A gantry loader for laser-cut sheet stands on four corner posts. This part spreads one post's load onto a concrete floor.

- The post is a 200 x 200 mm square tube with a 6 mm wall, closed at its top. It stands on the plate's centre, which is the datum.
- Upright ribs, 10 mm thick, brace the post: along x they reach 200 mm from the datum, at y = ±84; along y they reach 165 mm, at x = ±84.
- Four M20 resin anchors, drilled with the post in place
- Load: 15 kN down, and a moment of 4.8 kN m that tips the post along y when the carriage brakes
- Room on the floor: 700 x 500 mm
- Indoors; 240 a year

The tipping moment sets the anchor spacing. Holes at ±240 and ±165 mm clear all the ribs and leave room for a drill beside the post. Across the 330 mm spacing, 4.8 kN m pulls 14.5 kN on two anchors, or 7.3 kN each.

Each anchor sits 86 mm from the tip of the nearest rib. Over a strip about 130 mm wide, a 20 mm plate then sees 7300 x 86 / (130 x 20² / 6) = 72 MPa, comfortable for S235.

With 60 mm from hole to edge, the plate becomes 600 x 450 mm. The holes are 24 mm, since anchors drilled in concrete wander. A 50 mm hole in the middle keeps the post from being a sealed volume during welding.

It is a flat laser-cut plate with 20 mm corners, welded to the post and painted with it.

CAD program (CadQuery, mm):

```python
"""Foot plate."""

import cadquery as cq

CLEAR = {5: 5.5, 6: 6.6, 8: 9, 10: 11, 12: 13.5, 14: 15.5, 16: 17.5, 20: 24}  # clearance holes
FOOT_L, FOOT_W, FOOT_T, FOOT_R, ANCHOR_EDGE = 600, 450, 20, 20, 60
CABLE_WAY = 50

result = (
    cq.Workplane("XY")
    .box(FOOT_L, FOOT_W, FOOT_T)
    .edges("|Z")
    .fillet(FOOT_R)
    .faces(">Z")
    .workplane(origin=(0, 0, 0))
    .rarray(FOOT_L - 2 * ANCHOR_EDGE, FOOT_W - 2 * ANCHOR_EDGE, 2, 2)  # M20 anchors
    .hole(CLEAR[20])
    .faces(">Z")
    .workplane(origin=(0, 0, 0))
    .hole(CABLE_WAY)
)
```
